A hand-driven piston presses sausage meat out of a polished steel canister. It needs a seal that keeps the meat below it and slides without much effort.

- Canister bore: 147 mm.
- Piston groove: 138 mm diameter at its bottom, 8 mm high. The flange below it is 144 mm across, the one above 146 mm.
- Pressure comes from below: 1 bar in use, up to 2.7 bar with a blocked outlet.
- Stroke about 300 mm; the seal leaves the bore at the top and enters it again for each filling.
- Raw meat, fat and salt; hot water and detergent every day.
- The user takes it off and refits it by hand, without tools.
- 3,000 a year, plus spares.

Silicone suits food, fat and hot washing, and it stretches. To pass the 144 mm flange the ring, 137.2 mm inside, grows by 5%, which hands can do. In the groove it stays slightly stretched.

A solid ring squeezed enough to seal would drag hard on the wall. I use a U section with its slot open downward: meat pressure enters the slot and spreads the lip, so contact rises with pressure. The lip is 1.5 mm thick and 148.8 mm across when free, 1.8 mm over the bore, so it touches before pressure builds.

The outside tapers to 146.2 mm at the heel, just over the upper flange, which helps close the gap behind the lip. The ring is 8 mm high and fills the groove.

It is compression moulded. The slot is 4 mm deep and widens toward its mouth, so the core draws out.

The part in CadQuery (millimetres):

```python
"""Gasket. A U-ring whose lip points down at the meat."""

import cadquery as cq

BORE = 147
PISTON_TOP_R = BORE / 2 - 0.5
GROOVE_R = 69
GROOVE_W = 8
GASKET_R, LIP_R, LIP_T = GROOVE_R - 0.4, BORE / 2 + 0.9, 1.5  # free; groove and bore squeeze it by 22%


def turned(*points):
    """A solid of revolution about z from (radius, height) corners."""
    return cq.Workplane("XZ").polyline(points).close().revolve(360, (0, 0), (0, 1))


heel = PISTON_TOP_R + 0.1

result = turned(
    (GASKET_R, 0),
    (GASKET_R + LIP_T, 0),
    (GASKET_R + LIP_T + 0.3, GROOVE_W / 2),
    (LIP_R - LIP_T - 0.6, GROOVE_W / 2),
    (LIP_R - LIP_T, 1),
    (LIP_R, 1),
    (heel, GROOVE_W),
    (GASKET_R, GROOVE_W),
)
```
